What touches the ground under a small crawler is this part, one on each track shoe, and it must not mark paving. Heights are from the shoe's link face: the shoe's web is 6 mm thick, and ribs 20 mm high stand on both edges, 62 mm apart at the root and 70 mm at the top. A steel core, 30 × 200 × 12 mm, lies on the web and carries the fixing studs; it must be bonded in. Shoes are 250 mm wide and follow every 101.6 mm. The usual load is 3.3 kN under a roller, with 16.4 kN on a kerb, plus scrubbing when the machine turns on the spot. 9,600 are needed a year, and spares on top.

Tearing and scrubbing on stone call for natural rubber, moulded straight onto the steel core so that bond and shape come from one cure. The rubber is a grey compound filled with silica: the usual carbon black would leave streaks on the paving where the machine turns.

The base is 52 mm wide, 5 mm clear of each rib at the root, so it drops in easily. Above the ribs the pad widens to 66 × 250 mm, then narrows to 45 × 196 mm at the tread. Its widest line, 25 mm up, is where the mould parts, so both halves draw freely.

The pad stands 46 mm high. That leaves 28 mm of rubber over the core and 26 mm to wear before the shoe's steel ribs touch the paving. Spread over the whole tread, the kerb load gives 16,400 / (45 × 196) = 1.9 MPa, though a sharp edge presses harder locally; a normal roller load gives about 0.4 MPa.

Three low ribs, 8 mm wide, run across the track on the tread. The pocket for the core is open toward the shoe, so steel sits on steel when the nuts are tightened.

CAD program (CadQuery, mm):

```python
"""Pad."""

import cadquery as cq

SHOE_T = 6
PAD_ROWS = [(SHOE_T, 52, 244), (23, 57, 247), (25, 66, 250), (32, 65, 249), (44.5, 45, 196)]  # height, width, length
PAD_R, PAD_H = 5, 46
RIB_W, RIB_PITCH, RIB_LENGTHS = 8, 12, (170, 180, 170)
CORE_L, CORE_W, CORE_T = 200, 30, 12


def make_pad_body():
    sections = [
        cq.Sketch().rect(width, length).vertices().fillet(PAD_R).reset().moved(cq.Location((0, 0, height)))
        for height, width, length in PAD_ROWS
    ]
    pad = cq.Workplane("XY").placeSketch(*sections).loft(ruled=True)
    top = PAD_ROWS[-1][0]
    for k, length in enumerate(RIB_LENGTHS):
        rib = (
            cq.Workplane("XY", origin=((k - 1) * RIB_PITCH, 0, top))
            .slot2D(length, RIB_W, 90)
            .extrude(PAD_H - top, taper=20)
        )
        pad = pad.union(rib)
    return pad


core = cq.Workplane("XY", origin=(0, 0, SHOE_T)).box(CORE_W, CORE_L, CORE_T, centered=(True, True, False))

result = make_pad_body().cut(core)
```
